A robot's forearm turns in a bearing behind a lip seal. The forearm's neck is cast aluminium, too soft for the lip to run on, so it needs a separate running surface.

Measured along the axis from the bearing's outer face:
- neck journal 60.02 ±0.01 mm, running from the bearing to a shoulder at 12 mm;
- seal 65 × 80 × 8, sitting from 1 to 9 mm;
- turns up to ±180° at 340°/s;
- must turn with the neck and not creep, at any temperature from 0 to 45 °C;
- grease inside, welding dust outside;
- nothing else may be needed to hold it, as there's no room for a screw.

400 are needed a year.

The space between journal and seal is a ring 2.5 mm thick and 12 mm long. Dust at the lip calls for a hard track, so I take C45, turned from bar, hardened to 55 HRC and ground to 65 mm outside.

With no room for a fastener, the fit must hold it. The bore is ground to 59.98 ±0.01, which gives 0.04 mm of interference at 20 °C. Aluminium shrinks more than steel: at 0 °C the fit loses 11.5 × 10⁻⁶ × 60 × 20 = 0.014 mm. With both tolerances against it, 0.006 mm still remains.

To go on, the sleeve is warmed to 150 °C. It then grows by about 0.09 mm and slides over even the tightest journal.

Three of the four edges have 0.5 mm chamfers. The inner ones lead the sleeve onto the neck. Outside on the bearing end, where the seal comes on, such a chamfer is too small to save the lip in assembly: it would come down to 64 mm, while the free lip measures about 63.5 mm, so the lip would be dragged over a sharp corner. This end therefore has a lead-in from 65 down to 63 mm over a length of 2 mm, with its corners rounded to 0.5 mm. It ends short of the lip's track, which lies about 3 mm from the bearing.

The model, in CadQuery:

```python
"""Seal sleeve, turned about z. The bearing's outer face is at z = 50, and the neck's shoulder at z = 62."""

import cadquery as cq

LEAD_IN = 0.5
RING_PRESS = 0.02

RING_LENGTH = 60
NECK_JOURNAL = 60
NECK_BEARING, NECK_BEARING_AT, NECK_SEAL = (NECK_JOURNAL, 78, 10), 40, (65, 80, 8)
NECK_JOURNAL_END = RING_LENGTH + 2
SLEEVE_START = NECK_BEARING_AT + NECK_BEARING[2]
SLEEVE_PRESS = 0.04  # it is warmed to 150 C to go on, and stays tight on the aluminium at 0 C
SLEEVE_BORE = NECK_JOURNAL + RING_PRESS - SLEEVE_PRESS
SLEEVE_TIP, SLEEVE_TAPER, SLEEVE_ROUND = 63, 2, 0.5  # the lead-in for the seal's lip: its small end, its length and the round of its corners
SLEEVE_OUTER = [
    (SLEEVE_TIP / 2, SLEEVE_START),
    (NECK_SEAL[0] / 2, SLEEVE_START + SLEEVE_TAPER),
    (NECK_SEAL[0] / 2, NECK_JOURNAL_END - LEAD_IN),
    (NECK_SEAL[0] / 2 - LEAD_IN, NECK_JOURNAL_END),
]
SLEEVE_INNER = [
    (SLEEVE_BORE / 2 + LEAD_IN, SLEEVE_START),
    (SLEEVE_BORE / 2, SLEEVE_START + LEAD_IN),
    (SLEEVE_BORE / 2, NECK_JOURNAL_END - LEAD_IN),
    (SLEEVE_BORE / 2 + LEAD_IN, NECK_JOURNAL_END),
]

sleeve = (
    cq.Workplane("XZ")
    .polyline(SLEEVE_OUTER + SLEEVE_INNER[::-1])
    .close()
    .revolve(360, (0, 0, 0), (0, 1, 0))
)
outside = sleeve.edges("%CIRCLE").filter(lambda e: e.radius() > NECK_JOURNAL / 2 + 1)
sleeve = outside.sort(lambda e: e.Center().z)[:2].fillet(SLEEVE_ROUND)  # both ends of the lead-in

result = sleeve
```
